Design the latch hook for the near end of a dump bucket; 60 a year of this hand.

Datum is its pivot, 7.75 mm thick, with y up and the hook in its latched position. A 7 mm catch pin comes down the line x = 0 from y = 53 to y = 14, pushes the hook aside, and must then be caught and held at y = 19 with 100 N upward. The pushing force is small: the bail weighs 4.3 N and works two hooks. The load must never open the latch.

A handle of 9 x 3 mm bar is fixed to the hook. It runs toward -x, 18 degrees below level; its centre line passes 10.5 mm above the pivot and its end lies 11 mm short of it, measured along the bar. Its weight closes the hook; lifting it 32 degrees must free the pin. Bail and washer are 9 mm apart, but the bail may shift 0.75 mm; the handle's inner face is 4.75 mm from the bail. Grit is normal.

Two shapes decide this hook: the nose that lets the pin in, and the throat that keeps it. The nose slopes 59 degrees, steep enough for a light bail to wedge the hook aside. The throat lies straight above the pivot, and its roof is undercut 8 degrees, so an upward pull draws the hook further on. The beak reaches 5 mm past the pin's centre line.

It is cut from 8 mm S235 plate and milled, which leaves 0.75 mm for the bail's shift and 0.3 mm to the washer. The hub has a 10 mm radius round an 8 mm bore. Above it, the horn is about 10.5 mm wide and sees some 8 MPa at 100 N. Where it carries this load, it is narrowest at the throat's inner corner, 7.4 mm, where bending and pull come to 10 MPa, and the corner's curve raises that to some 15 MPa. This is little for S235, so wear and handling set its size.

The tail is milled down to 4 mm as a seat for the handle, with two 3.2 mm rivet holes. Inside corners of the outline have radii of at least 3.5 mm, and the outer edges are rounded 1.5 mm.

The part in OpenSCAD (millimetres):

```openscad
// Near hook, drawn with its tail level; turned 18 degrees anticlockwise about the pivot, it stands as latched. Its face toward the bail is z = 0.

$fn = 96;
eps = 0.01;

RIM = 210;
SMALL_RIVET = 3;
RIVET_PLAY = 0.2;
PLAY = 0.3;
BORE = 8;
CATCH_D = 7;
HANG = 19;
HOOK_T = 8;
TAIL_T = 4;
HUB_R = 10;
HOOK_EDGE = 1.5;
HOOK_FILLET = 3.5;
THROAT_PLAY = 0.5;
HORN = [[9.6, -2.5, 0], [17.5, 17.5, 8], [3, 32, 9], [12.5, 62, 2]]; // its back and tip as they stand when latched: x, y, radius
// the nose leads the catch pin in; the throat's roof dips, so that the load keeps it shut
BEAK = 5;
NOSE_Y = 33;
NOSE_R = 30;
UNDERCUT = 8;
// slope of the raised handle, and its fall
HANDLE_UP = 14;
SWING = 32;
HANDLE_W = 9;
HANDLE_OFF = 10.5;
HANDLE_START = 11;
HANDLE_RIVETS = [16, 25];
TAIL_END = 30;
SMALL_HOLE = SMALL_RIVET + RIVET_PLAY;
HANDLE_TOP = HANDLE_OFF + HANDLE_W / 2;
EDGE_STEPS = 12; // facets across the rounded edge

far = false;

function unit(a) = [cos(a), sin(a)];
function heading(p, q) = atan2(q.y - p.y, q.x - p.x);
function turned(corners, a) =
    [for (c = corners) [c.x * cos(a) - c.y * sin(a), c.x * sin(a) + c.y * cos(a), c[2]]];

// Outlines run anticlockwise as [centre, radius, angle of the outward normal];
// the radius is negative in a hollow corner.
function arc(centre, r, start, turn) =
    let (n = ceil(abs(turn) / 360 * $fn * max(1, abs(r) / HUB_R)))
    [for (i = [0 : n]) [centre, r, start + turn * i / n]];

// The corner q, between p and s, rounded to its own radius.
function corner(p, q, s) =
    let (
        a = heading(p, q) - 90,
        turn = (heading(q, s) - heading(p, q) + 540) % 360 - 180,
        r = sign(turn) * q[2]
    )
    arc([q.x, q.y] - r * (unit(a) + unit(a + turn)) / (1 + cos(turn)), r, a, turn);

// Fillet between the hub and the edge p-q; side is 1 where the edge leaves the hub, -1 where it returns.
function hub_fillet(p, q, side) =
    let (
        a = heading(p, q) - 90,
        reach = HUB_R + HOOK_FILLET,
        b = a + side * acos(([p.x, p.y] * unit(a) + HOOK_FILLET) / reach)
    )
    arc(reach * unit(b), -HOOK_FILLET, side > 0 ? b : a, side > 0 ? a - b : b - a);

// A limb from (x, y, radius) corners; the first and last lie within the hub.
function limb(corners) =
    let (n = len(corners))
    concat(
        hub_fillet(corners[0], corners[1], 1),
        [for (i = [1 : n - 2]) each corner(corners[i - 1], corners[i], corners[i + 1])],
        hub_fillet(corners[n - 2], corners[n - 1], -1)
    );

// The hub's rim between two limbs, without the end points, which belong to the fillets.
function hub_rim(before, after) =
    let (
        start = before[len(before) - 1][2],
        turn = ((after[0][2] - start) % 360 + 360) % 360,
        rim = arc([0, 0], HUB_R, start, turn)
    )
    [for (i = [1 : len(rim) - 2]) rim[i]];

// Extrudes an outline to height h, its top edge rounded to radius edge.
module rounded_plate(outline, h, edge) {
    n = len(outline);
    // inset and height of each ring of points
    rings = concat(
        [[0, 0]],
        [for (i = [0 : EDGE_STEPS])
            let (a = 90 * i / EDGE_STEPS)
            [edge * (1 - cos(a)), h - edge + edge * sin(a)]]
    );
    top = (len(rings) - 1) * n;
    polyhedron(
        points = [
            for (ring = rings, s = outline)
                let (p = s[0] + (s[1] - ring[0]) * unit(s[2]))
                [p.x, p.y, ring[1]]
        ],
        faces = concat(
            [[for (i = [0 : n - 1]) i]],
            [for (k = [0 : len(rings) - 2], i = [0 : n - 1])
                let (j = (i + 1) % n)
                [k * n + i, (k + 1) * n + i, (k + 1) * n + j, k * n + j]],
            [[for (i = [n - 1 : -1 : 0]) top + i]]
        ),
        convexity = 6
    );
}

// Hub, horn and tail; the tail points to -x.
module hook_blank() {
    low = HANDLE_TOP - HANDLE_W;
    high = HANDLE_TOP;
    r = CATCH_D / 2;
    dip = tan(UNDERCUT);
    // of the throat
    roof = HANG + r / cos(UNDERCUT);
    root = r + THROAT_PLAY;
    horn = limb(turned(concat(HORN, [
        [-BEAK, NOSE_Y, NOSE_R],
        [-BEAK, roof - BEAK * dip, 2],
        [root, roof + root * dip, r],
        [root, 0, 0]
    ]), HANDLE_UP - SWING));
    tail = limb([
        [0, 0, 0],
        [-HANDLE_START + 2, high, 2],
        [-TAIL_END, high, 2],
        [-TAIL_END, low, 2],
        [-HANDLE_RIVETS[0], low, 4],
        [0, -HUB_R + 1, 0]
    ]);
    rounded_plate(
        concat(horn, hub_rim(horn, tail), tail, hub_rim(tail, horn)),
        HOOK_T, HOOK_EDGE
    );
}

module hook() {
    difference() {
        hook_blank();

        // seat of the handle
        translate([PLAY - HANDLE_START - TAIL_END, -RIM / 2, TAIL_T])
            cube([TAIL_END, RIM, HOOK_T]);

        // holes
        translate([0, 0, -eps]) {
            cylinder(d = BORE, h = HOOK_T + 2 * eps);
            for (x = HANDLE_RIVETS)
                translate([-x, HANDLE_OFF, 0])
                    cylinder(d = SMALL_HOLE, h = HOOK_T + 2 * eps);
        }
    }
}

mirror([far ? 1 : 0, 0, 0]) hook();
```
